This is the middle layer of a small splash-proof servo, clamped between two covers of 40.5 × 20.2 mm. It holds the motor and takes away its heat, 2.5 W at work.

Datum: centre of the lower joint face, z up, +x toward the output.
- Joint faces: z = 0 and 22.3. Stay inside the covers' outline.
- Motor: can 17.0 across, 20 long, axis at x = −9, front face at z = 17.6. It goes in from below.
- Gear deck: 38.0 × 17.8, enters from above down to z = 17.6.
- Bottom cover's lip: 38.0 × 17.8, enters 1.0 from below.
- An O-ring of 0.6 cord lies round each of these two at the joint, to be squeezed by about a quarter.
- Four 2 mm screws pass through at (±17.5, ±7.4).
- A sensor hangs at x = 10 above z = 11.5; its screw heads reach y = ±8.55.

We need 100,000 a year.

Heat and a constant outline point to aluminium: 6063-T6, extruded, sawn to length, milled at both ends and anodised.

The profile is 40.0 × 19.8 with 1.2 walls. The motor seat is bored to 17.06, which leaves 0.03 a side for adhesive, and holds 16.4 of the can's length. Two screws run through 2.4 channels, slit open toward the sensor's room; the other two pass through the corners beside the motor.

Rebates of 38.2 × 18.0 take the deck, 4.7 deep, and the lip, 1.2 deep, with 0.1 play a side. At each joint face a step 0.45 deep and 0.62 wide squeezes the O-ring. Outside it only 0.28 of wall remains, the thinnest place, so the ends need care in milling and handling.

CAD program (FreeCAD, mm):

```python
"""Middle case. The origin lies 5.9 below the brief's datum, the centre of the lower joint face; x, y and the way up are the same."""

import FreeCAD as App
import Part
from FreeCAD import Vector

LOWER_JOINT_Z, UPPER_JOINT_Z = 5.9, 28.2
LEAD_IN = 0.3
SCREW_X, SCREW_Y = 17.5, 7.4
OUTPUT_X = 10.0
ROOM_OFFSET = 1.6  # the rebates pass this far outside the screws' axes
SPIGOT_PLAY = 0.1
SPIGOT_OFFSET = ROOM_OFFSET - SPIGOT_PLAY
CORNER_OFFSET = 0.8  # all their corners are centred this far outside the screws, which leaves a wall there
MESH_1 = (0.3, 9, 46)
MESH_4 = (0.5, 10, 33)


def centres(mesh):
    return mesh[0] * (mesh[1] + mesh[2]) / 2


CENTRE_PIN_X = OUTPUT_X - centres(MESH_4)
MOTOR_X = CENTRE_PIN_X - centres(MESH_1)
GROOVE_W = 0.72
GROOVE_H = 0.45
MIDDLE_L, MIDDLE_W, MIDDLE_R = 40.0, 19.8, 1.2
MIDDLE_WALL = 1.2
BORE_L, BORE_W = MIDDLE_L - 2 * MIDDLE_WALL, MIDDLE_W - 2 * MIDDLE_WALL
MOTOR_SEAT_D = 17.06
SEAT_GAP_W = 9.0
CHANNEL_D, CHANNEL_RIB_D, CHANNEL_SLIT, PROFILE_R = 2.4, 4.6, 1.6, 0.4
DECK_Z = 23.5
LIP_Z = 6.9
LIP_END_PLAY = 0.2
MOTOR_D = 17.0


def rounded_box(length, width, radius, z1, z2):
    """A box centred on the z axis, from z1 up to z2, with rounded upright edges."""
    height = z2 - z1
    box = Part.makeBox(length, width, height, Vector(-length / 2, -width / 2, z1))
    upright = [e for e in box.Edges if e.BoundBox.ZLength > height / 2]
    return box.makeFillet(radius, upright)


def rim(offset, z1, z2):
    """The block whose sides pass offset outside the axes of the four case screws."""
    return rounded_box(2 * (SCREW_X + offset), 2 * (SCREW_Y + offset), offset - CORNER_OFFSET, z1, z2)


def case_tube(seat_d, z1, z2):
    """The extruded profile: a tube with a curved motor seat and two screw channels."""
    height = z2 - z1

    def post(diameter, x, y):
        return Part.makeCylinder(diameter / 2, height, Vector(x, y, z1))

    bore = rounded_box(BORE_L, BORE_W, CHANNEL_D / 2, z1, z2)
    bore = bore.cut(post(MOTOR_SEAT_D + 2 * MIDDLE_WALL, MOTOR_X, 0))
    ribs = [post(CHANNEL_RIB_D, SCREW_X, side * SCREW_Y) for side in (1, -1)]
    voids = []
    for room in bore.Solids:
        wedges = [
            e for e in room.Edges
            if abs(e.CenterOfMass.y) > BORE_W / 2 - 0.01 and abs(e.CenterOfMass.x - MOTOR_X) < MOTOR_D / 3
        ]
        voids.append(room.makeFillet(1.5 * PROFILE_R, wedges).cut(ribs))

    voids.append(Part.makeBox(MOTOR_D / 2, SEAT_GAP_W, height, Vector(-BORE_L / 2, -SEAT_GAP_W / 2, z1)))
    voids.append(post(seat_d, MOTOR_X, 0))
    for side in (1, -1):
        voids.append(post(CHANNEL_D, SCREW_X, side * SCREW_Y))
        slit = Part.makeBox(
            CHANNEL_RIB_D, CHANNEL_SLIT, height,
            Vector(SCREW_X - CHANNEL_RIB_D, side * SCREW_Y - CHANNEL_SLIT / 2, z1),
        )
        slit.rotate(Vector(SCREW_X, side * SCREW_Y, 0), Vector(0, 0, 1), side * 45)
        voids.append(slit)

    tube = rounded_box(MIDDLE_L, MIDDLE_W, MIDDLE_R, z1, z2)
    for void in voids:
        tube = tube.cut(void)
    return tube.removeSplitter()


case = case_tube(MOTOR_SEAT_D, LOWER_JOINT_Z, UPPER_JOINT_Z)

# Rebates for the deck and for the bottom cover's lip, each with a step for its case ring
rebate_z = LIP_Z + LIP_END_PLAY
case = case.cut(rim(ROOM_OFFSET, DECK_Z, UPPER_JOINT_Z))
case = case.cut(rim(SPIGOT_OFFSET + GROOVE_W, UPPER_JOINT_Z - GROOVE_H, UPPER_JOINT_Z))
case = case.cut(rim(ROOM_OFFSET, LOWER_JOINT_Z, rebate_z))
case = case.cut(rim(SPIGOT_OFFSET + GROOVE_W, LOWER_JOINT_Z, LOWER_JOINT_Z + GROOVE_H))

# Lead-in of the motor seat
case = case.cut(Part.makeCone(MOTOR_SEAT_D / 2 + LEAD_IN, MOTOR_SEAT_D / 2, LEAD_IN, Vector(MOTOR_X, 0, rebate_z)))

result = case.removeSplitter()
Part.show(result)
```
